Where a robot's wrist pivots, a lock nut and the end of its shaft stand out from a flat steel side plate 15 mm thick. This part covers them against dust and knocks. From the plate's face, the nut is 65 mm in diameter and reaches 17 mm; the shaft's threaded end, 45 mm in diameter, reaches 19 mm. Both stand still relative to the plate, which has four M6 threads on a 78 mm circle about the shaft. A sensor's nut comes within 68 mm of the shaft's axis. The part carries no working load and comes off when the bearings are adjusted. 120 are needed a year.

Nothing loads the cap, so its inside follows the nut and its outside follows the screws. It is hollowed to 67 mm diameter and 22 mm depth, which leaves 1 mm round the nut and 3 mm over the shaft's end. The top is 3 mm thick.

The screws go straight through the wall, so there is no separate flange to form. At 95 mm outside, the 6.6 mm holes keep 2.2 mm of wall inside and 5.2 mm outside, and the sensor's nut is still 20 mm away. The cap is 25 mm high, so M6 x 35 screws reach 10 mm into the plate.

For 120 a year it is turned from S235 bar and drilled. A pressed cup would be lighter but needs a tool. The outer edge has a 1 mm chamfer.

The model, in build123d:

```python
"""Nut cap."""

from math import cos, radians, sin
from types import SimpleNamespace as Sizes
from build123d import *

def polar(radius, angle, centre=(0, 0)):
    return centre[0] + radius * cos(radians(angle)), centre[1] + radius * sin(radians(angle))


def ring(count, circle, start=0, centre=(0, 0)):
    """Evenly spaced places on a bolt circle."""
    return [polar(circle / 2, start + 360 * k / count, centre) for k in range(count)]


LEAD = 1                                       # lead-in chamfer
CLEAR = {3: 3.4, 4: 4.5, 5: 5.5, 6: 6.6, 8: 9, 10: 11, 12: 13.5, 14: 15.5}
WRIST_CAP = Sizes(od=95, t=10, screws=ring(4, 78), far_t=25, far_bore=67, far_top=3)


def section(*steps):
    """Half section of a round piece about Z, from (diameter, z) corners."""
    with BuildSketch(Plane.XZ) as sketch:
        Polygon(*[(d / 2, z) for d, z in steps], align=None)
    return sketch.sketch


def drill(places, d, z=0, depth=None, up=False):
    """Holes that enter at height z, downward unless up; through if no depth is given."""
    with Locations(*[Pos(x, y, z) * Rot(180 * up, 0, 0) for x, y in places]):
        Hole(d / 2, depth)


def tip(d, z, way=-1):
    """Two corners of a section: the lead-in of a shaft that ends at z and runs on in that way."""
    return [(d - 2 * LEAD, z), (d, z + way * LEAD)]


c = WRIST_CAP
with BuildPart() as piece:
    revolve(section((0, c.far_t - c.far_top), (c.far_bore, c.far_t - c.far_top), (c.far_bore, 0), (c.od, 0), *tip(c.od, c.far_t)[::-1], (0, c.far_t)), Axis.Z)
    drill(c.screws, CLEAR[6])

result = piece.part
```
